- Carries the axle of one driven wheel on a small ground robot, and keeps water out of the gear case.
- Datum: z along the axle, outward.
- Two ball bearings 8 × 16 × 5 mm, at z = 21 to 26 and 33 to 38. Two spacers 7 mm long keep them apart, one between their inner rings and one, 15.9 mm across, between the outer. A flat-wire retaining ring for a 16.8 × 1.1 mm groove lies outside them, then a shaft seal 10 × 16 × 4 mm.
- Bevel gear inside: its body ends at z = 16.5, where it is 16 mm across; its 13 mm hub reaches on to the inner bearing.
- Inner bracket: 24 mm bore from z = 17.5 to 20.5, which aligns the gears; M3 threads on a 33 mm circle.
- Case wall: 24.4 mm hole, and a 42.6 mm recess with its floor and a gasket at z = 34.
- Wheel centre at z = 65; nothing may reach past z = 50.
- Load: 134 N across the axle at the wheel centre.
- 80 a year, used on wet ground.

Everything that must be coaxial is turned in one chucking: the 16 mm bore and the 23.97 mm barrel that locates in the bracket. 6061 is light and anodises against the wet.

One straight bore takes both bearings, their spacers, the ring and the seal, all from outside. It ends at z = 21 in a lip of 14.4 mm, which stops the inner bearing's outer ring and clears the gear's hub by 0.7 mm. The barrel starts at z = 17.5, 1 mm from the gear's body.

A 42 mm flange, 3 mm thick, presses on the gasket. Four 3.4 mm holes let long screws pull housing, wall and bracket together. The wheel load bends the barrel at the flange with 134 × 31 = 4.2 N m; a section of 24 over 16 mm sees only 4 MPa.

Beyond the flange a 22 mm nose holds ring and seal and ends at z = 44. Its mouth is bevelled to lead them in.

CAD program (build123d, mm):

```python
"""Bearing housing. Along z: both bearings, their clip and the seal lie in one bore"""

import math
from build123d import *

BRACKET_T = 3
BRACKET_X = 20.5
BARREL_D, FLANGE_D, FLANGE_X, NOSE_D, NOSE_X, CARTRIDGE_PCD = 24, 42, (34, 37), 22, 44, 33
BEARING_688 = (8, 16, 5)
BEARING_X = (21, 33)
LIP_D = 14.4
CIRCLIP = (16.8, 1.1)
CLEAR = {2: 2.4, 2.2: 2.7, 2.5: 2.9, 3: 3.4}
CUT = Mode.SUBTRACT
HANG = (Align.CENTER, Align.CENTER, Align.MAX)
UP = (0, 0, 1)


def seat(x, y, z, way=UP):
    """A place on a face, with its z pointing out of the work."""
    return Location(Plane((x, y, z), z_dir=way))


def below(seats, depth):
    return [s * Pos(0, 0, -depth) for s in seats]


def bosses(seats, d, depth, start=0, mode=Mode.ADD):
    with Locations(*below(seats, start)):
        Cylinder(d / 2, depth, align=HANG, mode=mode)


def bores(seats, d, depth, start=0):
    bosses(seats, d, depth, start, CUT)


def turned(points, mode=Mode.ADD):
    """Revolves an outline of (radius, z) about z."""
    with BuildSketch(Plane.XZ) as outline:
        with BuildLine():
            Polyline(*points, close=True)
        make_face()
    revolve(outline.sketch, Axis.Z, mode=mode)


def polar(r, angle, side=0):
    """The point at r along a bearing, and side to the left of it."""
    c, s = math.cos(math.radians(angle)), math.sin(math.radians(angle))
    return r * c - side * s, r * s + side * c


CARTRIDGE_HOLES = [polar(CARTRIDGE_PCD / 2, 45 + 90 * k) for k in range(4)]
BREAK, BARREL_PLAY, BARREL_START, CIRCLIP_X = 0.5, 0.03, BRACKET_X - BRACKET_T, BEARING_X[1] + BEARING_688[2]

bore, barrel, lip = BEARING_688[1] / 2, (BARREL_D - BARREL_PLAY) / 2, LIP_D / 2
with BuildPart() as part:
    turned([(lip, BARREL_START), (barrel - BREAK, BARREL_START), (barrel, BARREL_START + BREAK), (barrel, FLANGE_X[0]), (FLANGE_D / 2, FLANGE_X[0]), (FLANGE_D / 2, FLANGE_X[1]),
            (NOSE_D / 2, FLANGE_X[1]), (NOSE_D / 2, NOSE_X - BREAK), (NOSE_D / 2 - BREAK, NOSE_X), (bore + BREAK, NOSE_X), (bore, NOSE_X - BREAK), (bore, BEARING_X[0]), (lip, BEARING_X[0])])
    bores([seat(0, 0, CIRCLIP_X + CIRCLIP[1])], *CIRCLIP)
    bores([seat(x, y, FLANGE_X[1]) for x, y in CARTRIDGE_HOLES], CLEAR[3], FLANGE_X[1] - FLANGE_X[0])

result = part.part
```
